Eighty small hinge pins a year join the outer joints of prosthetic fingers, where a fingertip bent backward puts about 110 N on each, roughly square to its flat. Counting from the head's seat, the pin passes a fork cheek of 1.5 mm, a 6.2 mm slot with a 5.6 mm tongue that turns on it in a 5.4 mm bore, and a second 1.5 mm cheek that ends at 9.2; both cheeks have Ø5.3 holes with a flat 2.15 mm from the axis, and pockets 1.5 mm deep outside them, the head's being 6.9 × 4.8 mm and the barb's 3 mm wide and open to 4.5 mm from the axis. It must go in by hand, stay in, sit below the finger's sides and come out with a small screwdriver; a keyway 2.4 mm wide and 3.25 mm from the axis leads through the first cheek and the tongue.

What sets this pin is its length: only 10.7 mm from the head's seat to the finger's far side, with a snap inside that.

The shank is 5 mm, with a 0.5 mm flat that it is printed on and that keeps it from turning in the fork. PETG, solid and lying, lets the latch bend along its layers. The latch starts 1 mm above the bed and hangs free for 8.2 mm, so it is printed on support, which is picked out from below.

The latch is let into one side, 7 mm long and 1.1 mm thick, and the shank beside it runs on to the end. About 12 mm² of it remain at the second cheek, so 55 N there shear it with about 5 MPa. The barb rises 0.45 mm over the hole's edge. Only the second cheek bends the latch, by 1.5 × 1.1 × 0.45 / 7² = 1.5 % with the pin in the middle of its hole. In a hole so tight that no play is left, the barb gives way by 0.6 mm, and the strain is 2.0 %; PETG bears both.

The barb ends at 10.6 mm and the head is 1.3 mm thick, so both stay below the sides. A screwdriver in the pocket presses the latch back.

The part in CadQuery (millimetres):

```python
"""Finger pin."""

import math

import cadquery as cq

PIN_D = 5
SEAT_PLAY = 0.3                      # on the diameter and round the head, where the pin stands still
HEAD_SIDE, HEAD_T = 0.8, 1.3         # how far the head stands out to each side, and its thickness
PIN_FLAT = 0.5                       # the flat lies on the bed, and keys the pin in its walls
LATCH_L, LATCH_T, LATCH_H = 7, 1.1, 2   # root to barb, thickness, height; going in, it is strained 1.5%
LATCH_SUNK = 0.1                     # under the pin's round
LATCH_GAP = (0.4, 0.8)               # behind it, at root and barb: pressed home, with the pin's play, the barb is clear by 0.5
BARB, BARB_L, BARB_CREST = 0.45, 1.2, 0.3   # over its hole's edge
END_PLAY = 0.2                       # under the barb
LEAD_IN = 0.4
FORK_POCKET = 1.5                    # for head and barb, in each side of a fork
WINDOW_L = 2.4
TIP_W = 12.2


def pin_section(d):
    """Across a pin: round, with the flat that it is printed on."""
    flat_z = PIN_FLAT - d / 2
    flat_x = math.sqrt((d / 2) ** 2 - flat_z ** 2)
    return (
        cq.Workplane("XZ")
        .moveTo(-flat_x, flat_z)
        .threePointArc((-d / 2, 0), (0, d / 2))
        .threePointArc((d / 2, 0), (flat_x, flat_z))
        .close()
    )


def head_section(d):
    """Across the head, with a corner where the pin's round touches its top."""
    side, flat_z = d / 2 + HEAD_SIDE, PIN_FLAT - d / 2
    return (
        cq.Workplane("XZ")
        .polyline([(-side, flat_z), (side, flat_z), (side, d / 2), (0, d / 2), (-side, d / 2)])
        .close()
    )


catch = TIP_W - 2 * FORK_POCKET

d, barb = PIN_D, catch + END_PLAY
root, end = barb - LATCH_L, barb + BARB_L
outer = d / 2 - LATCH_SUNK
inner, rise = outer - LATCH_T, SEAT_PLAY / 2 + BARB

head = head_section(d).extrude(HEAD_T, clean=False)
part = (
    pin_section(d)
    .extrude(-end, clean=False)
    .union(head)
    .faces(">Y")
    .edges()
    .chamfer(LEAD_IN)
)

# room for the latch
room = (
    cq.Workplane("XY")
    .polyline([
        (d, root),
        (d, catch + WINDOW_L),
        (inner - LATCH_GAP[1], catch + WINDOW_L),
        (inner - LATCH_GAP[1], barb),
        (inner - LATCH_GAP[0], root),
    ])
    .close()
    .extrude(d, both=True)
    .edges(cq.selectors.NearestToPointSelector((inner - LATCH_GAP[0], root, 0)))
    .fillet(LATCH_GAP[0] / 2)
)

# the latch, left standing in its room
latch = (
    cq.Workplane("XY")
    .polyline([(inner, root), (outer, root), (outer, barb), (inner, barb)])
    .close()
    .extrude(LATCH_H / 2, both=True)
)
part = part.cut(room.cut(latch))

# its barb, rounded to the hole
slope = (d / 2 + rise - (outer - LATCH_SUNK)) / (BARB_L - BARB_CREST)
hole_round = (
    cq.Workplane(cq.Plane(origin=(rise, 0, 0), xDir=(-1, 0, 0), normal=(0, -1, 0)))
    .circle(d / 2)
    .extrude(2 * end, both=True)
)
hook = (
    cq.Workplane("XY")
    .polyline([
        (inner, barb),
        (d / 2 + rise + BARB_CREST * slope, barb),
        (outer - LATCH_SUNK, end),
        (inner, end),
    ])
    .close()
    .extrude(LATCH_H / 2, both=True)
    .intersect(hole_round)
)

result = part.union(hook)
```
